Two of these wheels pull a 580 g robot vacuum across hard floors, so 200,000 a year are needed. Each is pushed onto the knurled end of a steel axle, 2.2 mm in diameter and 7.6 mm long, up to a 3 mm shoulder. With the wheel's mid-plane as zero, that shoulder is at 3.8 mm and the housing's side wall at 4.0 mm.

A soft tyre goes round the outside: 7 mm wide, 24 mm over the tread, with a 17.5 mm bore. Inside it has a groove 0.4 mm deep, centred, 1.2 mm wide at its floor and 2 mm at its mouth. The tyre mustn't rub on the housing or creep off when the robot turns on the spot. Each wheel carries about 1.25 N, and can see 130 mN·m if it jams.

Load is slight, so polypropylene is enough, and it is cheap to mould in this number.

The rim is 18 mm across, which stretches the tyre by 3% and makes it grip. A ridge 0.4 mm high fills the tyre's groove and stops it from walking off sideways. The mould parts on this ridge, so the ridge needs no slide.

The hub is 7.6 mm long and the rim 7 mm wide. If the axle shifts, the small hub face therefore meets the housing first, and the tyre stays 0.3 mm further out. The 2.14 mm bore is pressed over the knurl for the whole length of the hub, with about 1.9 mm of wall to hold the pressure. Its mouths are chamfered to start it on the axle.

A 1.5 mm web in the mid-plane joins hub and rim. The wheel is the same from both sides, so it can't be fitted the wrong way round.

CAD program (build123d, mm):

```python
"""Drive wheel."""

from build123d import *

THIN = 1.5  # inner mouldings
GRIP = 0.06  # press fit of a moulding on a knurl or a trapped pin, on the diameter
LEAD = 0.3  # lead-in chamfer
WHEEL_W = 7
RIM_D = 18
STUB_D = 2.2
DRIVE_HUB_L = 7.6  # longer than the tyre is wide, so that the hub meets the housing first
hole = STUB_D - GRIP
hub_l = DRIVE_HUB_L

half, rim, web = WHEEL_W / 2, RIM_D / 2, THIN / 2
side = [(hole / 2, hub_l / 2 - 0.2), (hole / 2 + 0.2, hub_l / 2), (3, hub_l / 2), (3.1, web),
        (rim - 1.5, web), (rim - 1.4, half), (rim - LEAD, half), (rim, half - LEAD), (rim, 1), (rim + 0.4, 0.6)]
with BuildPart() as part:
    with BuildSketch(Plane.XZ):
        Polygon(*[(r, -z) for r, z in side], *side[::-1], align=None)
    revolve(axis=Axis.Z)

result = part.part
```
